- Two jobs, under a scanner's turntable: keep the pan bearing's inner ring on the hub, and turn the slip ring below. Datum: the inner ring's lower face, on the axis.
- Bearing bore 30; the inner ring may be touched up to 33 diameter.
- The hub ends 0.05 above the datum. It has a 15 mm bore, and M3 threads at radius 11.2, at 90°, 210° and 330°.
- The slip ring's driver comes up to 0.8 below the datum: a 10.8 round body with a bar 15.6 × 3.6 across it. It needs 0.7 of play all round.
- Plugs of 13.9 × 4.5 are fed up through the clamp.
- Room below, heads included: 35 in diameter and 6.6 deep.
- A push on the head tilts the hub in the bearing with 5.5 N·m.
- Make 50 a year.

The moment presses one edge of the ring on the clamp with about 5,500 / 31.5 = 175 N. Each M3 screw at 0.15 N·m pulls some 250 N, so a solid PLA disc, 3 mm thick, holds with three of them. At 33 in diameter it touches only the inner ring. It springs 0.05 on to the ring and then seats on the hub, so the ring doesn't carry the screws' full pull.

One opening serves both other needs. A slot 17 × 5 across a 12.4 bore passes the plugs and gives the driver its play. With 3 mm screw heads the clamp ends 6 below the datum, inside the room.

A 14.7 spigot, 1.6 high, centres it in the hub's bore. It prints spigot upward, flat on the bed.

CAD program (build123d, mm):

```python
"""Hub clamp. Keeps the pan bearing's inner ring on the hub, and its slot drives the slip ring's dog"""

import math
from build123d import *

M3_CLEAR = 3.4
LEAD_IN = 0.4
PAN_INNER_LAND = 33
CLAMP_T, CLAMP_CIRCLE, CLAMP_SPIGOT = 3, 11.2, 1.6
HUB_BORE, CLAMP_BORE, CLAMP_SLOT = 15, 12.4, (17, 5)  # the slip ring's leads pass with their plugs on
UP = (Align.CENTER, Align.CENTER, Align.MIN)
DOWN = (Align.CENTER, Align.CENTER, Align.MAX)


def polar(radius, angle):
    return radius * math.cos(math.radians(angle)), radius * math.sin(math.radians(angle))


CLAMP_SCREWS = [polar(CLAMP_CIRCLE, 90 + 120 * k) for k in range(3)]

with BuildPart() as clamp:
    Cylinder(PAN_INNER_LAND / 2, CLAMP_T, align=DOWN)
    Cylinder(HUB_BORE / 2 - 0.15, CLAMP_SPIGOT, align=UP)
    chamfer(clamp.edges().group_by(Axis.Z)[-1], LEAD_IN)
    with BuildSketch():
        Circle(CLAMP_BORE / 2)
        Rectangle(*CLAMP_SLOT)
    extrude(amount=CLAMP_T, both=True, mode=Mode.SUBTRACT)
    chamfer(clamp.faces().sort_by(Axis.Z)[0].edges(), LEAD_IN)
    with Locations(*CLAMP_SCREWS):
        Hole(M3_CLEAR / 2)

result = clamp.part
```
